Datum: its lower end, on its axis; mm.
- Final gear and shaft of a waterproof servo: 2.94 N m at stall. 50,000 a year.
- Pinion: 11 teeth, module 0.5, 20°, profile shift +0.5, 11.0 away, toothed from 1.4 to 6.15.
- A 15 wheel on the pinion's axis passes the shaft from 6.15 to 8.85.
- Lower bearing: outer ring 12 x 3, in this part, 0 to 3. Upper: 6 bore, 9.2 to 12.2, with 0.2 end play.
- O-ring 6 x 0.8 at 12.4 to 13.25, slipped over the shaft's end in assembly.
- Horn: standard 25-tooth spline, 5.9, tip at 18.3; M3 x 6 screw.
- Sensor shaft from below: 3 diameter, 2.2 over flats, tip at 5.7; no play.
- Fixed stops, inner radius 6.1, from 6.15 up; travel ±95°.
- Upper end wet; no leak through the shaft.

Teeth, spline, sensor socket and stop lug belong to one shaft, and joints between them would add play. At 50,000 a year, metal injection moulding forms all but the gear teeth and the M3 thread. The teeth are hobbed, the horn screw's hole is drilled and tapped, and the bearing seats are ground. Stainless 420 can be hardened and stands the wet end.

The wheel has 33 teeth and a 4.4 mm face. At 360 N its roots see about 500 MPa. At the spline's 5.35 root, round the M3 thread, torsion is about 110 MPa. Above the wheel the shaft is 6.7, which clears the passing wheel by 0.16.

The journal runs down to the spline in an 18° cone with a rounded edge, and the tip has an 18° chamfer, so the O-ring isn't cut as it slides over. The horn screw's hole is blind, so no water passes.

In the socket, four small ribs stand 2.12 apart against the sensor's 2.2 flats and take up the play. The lug reaches radius 7.3 and overlaps the stops by 1.2.

The model, in build123d:

```python
"""Output gear."""

import math
from build123d import *

CORE_DRAFT = 0.6
SHUT_DRAFT = 3
FIT = 0.05
LEAD_IN = 0.3
PROUD = 0.1
STAGES = [(0.3, 9, 51, 0.5, 3.5), (0.3, 12, 48, 0.55, 4.48), (0.3, 11, 49, 0.55, 4.17), (0.5, 11, 33, 0.5, 6.95)]
PRESSURE_ANGLE = 20
THINNING = {0.3: 0.025, 0.5: 0.012}         # of each gear's teeth, by module: 0.33 degrees at the output, 0.55 with the bearings' play
BUSH_H = 2.2
END_PLAY = 0.25
FACE_GAP = 0.35
LOWER_BUSH_Z = 22.7
UPPER_BUSH_Z = 35.7
WHEEL1_H = 1
WHEEL2_H = 1.2
WHEEL3_H = 2.7
GEAR1_Z = LOWER_BUSH_Z + BUSH_H
GEAR_TOP_Z = UPPER_BUSH_Z - END_PLAY
WHEEL1_Z, WHEEL3_Z = GEAR1_Z + PROUD, GEAR_TOP_Z - PROUD - WHEEL3_H
WHEEL2_Z = WHEEL1_Z + WHEEL1_H + FACE_GAP
GEAR3_Z = WHEEL2_Z + WHEEL2_H + FACE_GAP
SPLINE_TEETH, SPLINE_D, SPLINE_ROOT_D = 25, 5.9, 5.35   # standard 25T servo spline
TIP_Z, SPLINE_TAPER, SPLINE_CHAMFER = 44.8, 0.05, 0.25
HORN_THREAD, HORN_SINK_D = 3, 4                         # for the M3 x 6 horn screw
HORN_THREAD_DEPTH, HORN_DRILL, HORN_DRILL_DEPTH = 6, 2.5, 7.5
BEARING_D, BEARING_OD, BEARING_H = 6, 12, 3                     # open MR126, static rating 295 N
OUTER_RING_D = 10.4
BEARING_RELIEF = 0.2
LOWER_BEARING_Z, UPPER_BEARING_Z, OUTPUT_PLAY = 26.5, 35.7, 0.2
OUTPUT_HUB_D, COLLAR_D = 14.4, 6.7
STOP_W = 2.4
STOP_R = 7.3
SHAFT_GLAND_Z = 39.75
RING_LEAD_ANGLE, RING_LEAD_R = 18, 0.5                                      # the O-ring's lead-ins and their rounded edge, to ISO 3601-2
SPLINE_Z = SHAFT_GLAND_Z                                                    # the journal ends and the spline runs out
SOCKET_D, SOCKET_FLATS, SOCKET_DEPTH = 3.1, 2.3, 2.9
GRIP_RIB_D, GRIP_RIB_PITCH, GRIP_RIB_PRESS = 0.5, 1.3, 0.08
JOURNAL_D = BEARING_D - 0.005
OUTPUT_SEAT_D = BEARING_OD - 0.01
OUTPUT_WHEEL_Z, OUTPUT_WHEEL_TOP = GEAR3_Z, WHEEL3_Z - FACE_GAP
OUTPUT_WHEEL_H, COLLAR_Z = OUTPUT_WHEEL_TOP - OUTPUT_WHEEL_Z, UPPER_BEARING_Z - OUTPUT_PLAY
POT_FLATS = 2.2
DOWN = (Align.CENTER, Align.CENTER, Align.MAX)


def level(z):
    return Plane.XY.offset(z)


def tan(degrees):
    return math.tan(math.radians(degrees))


def polar(radius, angle):
    return radius * math.cos(angle), radius * math.sin(angle)


def wheel_d(stage):
    module, _, teeth, shift, _ = STAGES[stage]
    return module * (teeth + 2 - 2 * shift)


def gear_outline(module, teeth, shift, outside_d):
    """Involute teeth, the first one on +X."""
    alpha = math.radians(PRESSURE_ANGLE)
    pitch_r, tip_r = module * teeth / 2, outside_d / 2
    base_r, root_r = pitch_r * math.cos(alpha), pitch_r + module * (shift - 1.25)
    thickness = module * (math.pi / 2 + 2 * shift * math.tan(alpha)) - THINNING[module]

    def half_angle(radius):
        roll = math.acos(min(base_r / radius, 1))
        return thickness / (2 * pitch_r) + math.tan(alpha) - alpha - math.tan(roll) + roll

    fillet_r, step = root_r + 0.25 * module, 2 * math.pi / teeth
    foot_r = max(base_r, fillet_r)
    flank = (foot_r, 0.55 * foot_r + 0.45 * tip_r, tip_r)
    with BuildLine() as tooth:
        for side in (-1, 1):
            ThreePointArc(*[polar(r, side * half_angle(r)) for r in flank])
            if foot_r > fillet_r:
                Line(*[polar(r, side * half_angle(r)) for r in (fillet_r, foot_r)])
        ThreePointArc(*[polar(tip_r, side * half_angle(tip_r)) for side in (-1, 0, 1)])
        ThreePointArc(polar(fillet_r, half_angle(fillet_r)), polar(root_r, step / 2), polar(fillet_r, step - half_angle(fillet_r)))
    with BuildSketch() as outline:
        make_face([edge.rotate(Axis.Z, 360 * n / teeth) for n in range(teeth) for edge in tooth.edges()])
    return outline.sketch


def wheel_outline(stage):
    module, _, teeth, shift, _ = STAGES[stage]
    return gear_outline(module, teeth, -shift, wheel_d(stage))


def turned(*points):
    """The half section through (radius, z) points, to be revolved about Z."""
    with BuildSketch(Plane.XZ) as section:
        with BuildLine():
            Polyline(*points, close=True)
        make_face()
    return section.sketch


def spline_outline(z, shrink):
    """The serration at that height, less its taper."""
    with BuildSketch(level(z)) as outline:
        with BuildLine():
            corners_of_tooth = ((SPLINE_ROOT_D, -0.42), (SPLINE_D, -0.14), (SPLINE_D, 0.14), (SPLINE_ROOT_D, 0.42))
            Polyline([polar(d / 2 - shrink, 2 * math.pi * (n + share) / SPLINE_TEETH) for n in range(SPLINE_TEETH) for d, share in corners_of_tooth], close=True)
        make_face()
    return outline.sketch


def socket_outline(z, wider=0):
    """Round the potentiometer's flatted shaft."""
    with BuildSketch(level(z)) as outline:
        Circle(SOCKET_D / 2 + wider)
        Rectangle(2 * SOCKET_D, SOCKET_FLATS + 2 * wider, mode=Mode.INTERSECT)
    return outline.sketch


def drilled(diameter, face_z, depth):
    """Half section of a blind hole that ends in the point of a 118 degree drill."""
    return turned((0, face_z), (diameter / 2, face_z), (diameter / 2, face_z - depth), (0, face_z - depth - diameter / 2 / tan(59)))


def output_moulding(stock=0):
    """Hub, shaft and spline of the output gear, at their height in the case; stock: on the two seats that are ground."""
    seat_z, seat_r, journal_r = LOWER_BEARING_Z + BEARING_H, OUTPUT_SEAT_D / 2 - stock, JOURNAL_D / 2 + stock
    room_z, lean, seat_lean = seat_z + BEARING_RELIEF, 0.03, 0.4 * stock
    slope, nose_r, tip_r = tan(RING_LEAD_ANGLE), SPLINE_ROOT_D / 2 - SPLINE_TAPER, SPLINE_D / 2 - SPLINE_CHAMFER
    nose_z = SPLINE_Z + (JOURNAL_D / 2 - nose_r) / slope
    with BuildPart() as shaft:
        # the journal ends in a cone down to the spline's root, so that the O-ring meets no step between the teeth
        revolve(turned((0, LOWER_BEARING_Z), (OUTPUT_HUB_D / 2 - lean, LOWER_BEARING_Z), (OUTPUT_HUB_D / 2, OUTPUT_WHEEL_Z),
                       (OUTPUT_HUB_D / 2, OUTPUT_WHEEL_TOP), (COLLAR_D / 2, OUTPUT_WHEEL_TOP), (COLLAR_D / 2 - lean, COLLAR_Z),
                       (journal_r + seat_lean, COLLAR_Z), (journal_r, SPLINE_Z - stock / slope), (nose_r, nose_z), (0, nose_z)), Axis.Z)
        fillet(shaft.edges().filter_by(GeomType.CIRCLE).group_by(Axis.Z)[-2], RING_LEAD_R)
        loft([spline_outline(SPLINE_Z, 0), spline_outline(TIP_Z, SPLINE_TAPER)], ruled=True)
        # the tip's chamfer starts inside the bore of the seated O-ring, and opens it onto the teeth
        revolve(turned((tip_r, TIP_Z), (JOURNAL_D / 2, TIP_Z), (JOURNAL_D / 2, TIP_Z - (JOURNAL_D / 2 - tip_r) / slope)), Axis.Z, mode=Mode.SUBTRACT)
        # the lug that meets the end stops
        with BuildSketch(level(OUTPUT_WHEEL_TOP)):
            Rectangle(2 * STOP_R, STOP_W, align=(Align.MAX, Align.CENTER))
            Circle(STOP_R, mode=Mode.INTERSECT)
        extrude(amount=UPPER_BEARING_Z - FACE_GAP - OUTPUT_WHEEL_TOP, taper=CORE_DRAFT)
        # countersink and core of the horn screw's hole, blind so that no water passes
        with Locations((0, 0, TIP_Z)):
            Cone(0, HORN_SINK_D / 2, HORN_SINK_D / 2, align=DOWN, mode=Mode.SUBTRACT)
            Cone(HORN_DRILL / 2 - 0.2, HORN_DRILL / 2 - 0.1, HORN_DRILL_DEPTH, align=DOWN, mode=Mode.SUBTRACT)
        # lower bearing seat, and the flatted socket whose four ribs grip the potentiometer's shaft without play
        revolve(turned((0, LOWER_BEARING_Z), (seat_r + LEAD_IN, LOWER_BEARING_Z), (seat_r, LOWER_BEARING_Z + LEAD_IN), (seat_r - seat_lean, seat_z),
                       (OUTER_RING_D / 2, seat_z), (OUTER_RING_D / 2 - BEARING_RELIEF, room_z), (0, room_z)), Axis.Z, mode=Mode.SUBTRACT)
        with BuildSketch(level(room_z)):
            add(socket_outline(0))
            with GridLocations(GRIP_RIB_PITCH, POT_FLATS - GRIP_RIB_PRESS + GRIP_RIB_D, 2, 2):
                Circle(GRIP_RIB_D / 2, mode=Mode.SUBTRACT)
        extrude(amount=SOCKET_DEPTH, mode=Mode.SUBTRACT)
        loft([socket_outline(room_z, LEAD_IN), socket_outline(room_z + 2 * LEAD_IN, -LEAD_IN / 2)], ruled=True, mode=Mode.SUBTRACT)
        with BuildSketch(level(room_z + SOCKET_DEPTH)):
            Circle(SOCKET_FLATS / 2 - FIT)
        extrude(amount=SOCKET_FLATS, taper=SHUT_DRAFT, mode=Mode.SUBTRACT)
    return shaft.part


with BuildPart() as gear:
    add(output_moulding())
    with BuildSketch(level(OUTPUT_WHEEL_Z)):   # the toothed rim
        add(wheel_outline(3))
        Circle(OUTPUT_HUB_D / 2 - LEAD_IN, mode=Mode.SUBTRACT)
    extrude(amount=OUTPUT_WHEEL_H)
    revolve(drilled(HORN_DRILL, TIP_Z, HORN_DRILL_DEPTH), Axis.Z, mode=Mode.SUBTRACT)
    with Locations((0, 0, TIP_Z)):
        Cylinder(HORN_THREAD / 2, HORN_THREAD_DEPTH, align=DOWN, mode=Mode.SUBTRACT)

result = gear.part
```
